A 400 A wall panelboard needs a shell. Separate end walls and a flat front close it. Datum: middle of the outside back; x across, y along, z outward.

- The front, 614 × 1,727 mm, lies at z = 197 and needs a seat along both long sides.
- Feeder lugs end at x = -150 and need 152 mm to the side's inside.
- Gear 460 mm wide drops in from the front onto studs welded at (±146, ±738).
- Earth terminals need bare contact with the back, on M6 studs at (-262, ±234), (-274, -303.5) and (-236, -303.5).
- End walls: 4.8 mm screws through the sides, 13 mm from each end, z = 50 and 150.
- Screwed fronts need 10 mm holes at x = ±295, y = ±266.5 and ±799.5.
- The front also has 6 mm holes at (-295, -348) and (-295, 244), for 4.8 mm tapping screws into the shell.
- Wall fixings at (±230, ±760) carry the filled panel, 93 kg.
- Dry rooms; 2,000 a year.

The shell has the same section from end to end, which would suit roll forming. But 2,000 a year are only 2,000 × 1.727 = 3,454 m, under four hours' work at 15 m a minute, and don't pay for a set of rolls for a strip over a metre wide. The shell has just four straight bends. It is therefore cut to length from coil, punched while flat, and folded on a press brake, lips first and then the sides.

The outside width is 610 mm in 1.5 mm sheet. That puts the left side's inner face at x = -303.5, which leaves 153.5 mm for the feeder's bend.

Each side ends in a 20 mm lip turned inward. The lips seat the front and stiffen what would otherwise be a free sheet edge. Between them 570 mm stay open, so the 460 mm gear drops straight in.

Galvanised steel needs no paint in a dry room, so the earth terminals sit directly on conducting zinc.

The weight puts 93 × 9.81 / 4 = 228 N on each of the four 11 mm wall holes. Over 11 × 1.5 mm that is 14 MPa, so the back needs no reinforcement there. Two 3.8 mm pilot holes are also punched in the left lip.

CAD program (FreeCAD, mm):

```python
"""Box."""

import FreeCAD as App
import Part
from FreeCAD import Vector

PILOT_48, CLEAR_48 = 3.8, 5.3  # tapping screw 4.8
BOX_W, BOX_L, BOX_D, BOX_LIP = 610, 1727, 197, 20
SHEET = 1.5  # 16 gauge as metric stock
MID = BOX_L / 2
WALL_HOLE_D, WALL_HOLE_X, WALL_HOLE_Y = 11, 230, 760
LIP_HOLE_D, LIP_HOLE_PITCH = 10, 533  # for the clip nuts of a screwed front
END_SCREW_Y = 13
END_SCREW_Z = (50, 150)
GROUND_X = -262
GROUND_Y = MID
GROUND_STUD_Y = 234
EARTH_X = -255
EARTH_Y = 560
EARTH_STUD_X = 19
TRIM_HOLES = [(-295, -348), (-295, 244)]


def spaced(count, pitch):
    return [(k - (count - 1) / 2) * pitch for k in range(count)]


def corners(x, y):
    return [(i * x, j * y) for i in SIDES for j in SIDES]


SIDES = (-1, 1)
GROUND_STUDS, EARTH_STUDS = [(GROUND_X, GROUND_Y + s * GROUND_STUD_Y) for s in SIDES], [(EARTH_X + s * EARTH_STUD_X, EARTH_Y) for s in SIDES]


def discs(z, d, places):
    """Upright cutters through the sheet whose underside is at z."""
    return [Part.makeCylinder(d / 2, 3 * SHEET, Vector(x, y, z - SHEET)) for x, y in places]


def rounded(inset, length, radius):
    """A block inset from the outside of the box, with its edges along y rounded."""
    block = Part.makeBox(BOX_W - 2 * inset, length, BOX_D - 2 * inset, Vector(inset - BOX_W / 2, -length / 2, inset))
    return block.makeFillet(radius, [e for e in block.Edges if abs(e.Length - length) < 1e-6])


# sheet bent at an inside radius of one thickness
lip = BOX_W / 2 - BOX_LIP
box = rounded(0, BOX_L, 2 * SHEET).cut(rounded(SHEET, BOX_L + 20, SHEET))
box = box.cut(Part.makeBox(2 * lip, BOX_L + 20, 20, Vector(-lip, -MID - 10, BOX_D - 10)))

holes = discs(0, WALL_HOLE_D, corners(WALL_HOLE_X, WALL_HOLE_Y))
holes += discs(0, 6, [(x, y - MID) for x, y in GROUND_STUDS + EARTH_STUDS])  # clinch studs M6
holes += [
    Part.makeCylinder(CLEAR_48 / 2, 2 * BOX_W, Vector(-BOX_W, s * (MID - END_SCREW_Y), z), Vector(1, 0, 0))
    for s in SIDES
    for z in END_SCREW_Z
]
holes += discs(BOX_D - SHEET, PILOT_48, TRIM_HOLES)
holes += discs(BOX_D - SHEET, LIP_HOLE_D, [(x, y) for x in spaced(2, BOX_W - BOX_LIP) for y in spaced(4, LIP_HOLE_PITCH)])

result = box.cut(holes)
Part.show(result)
```
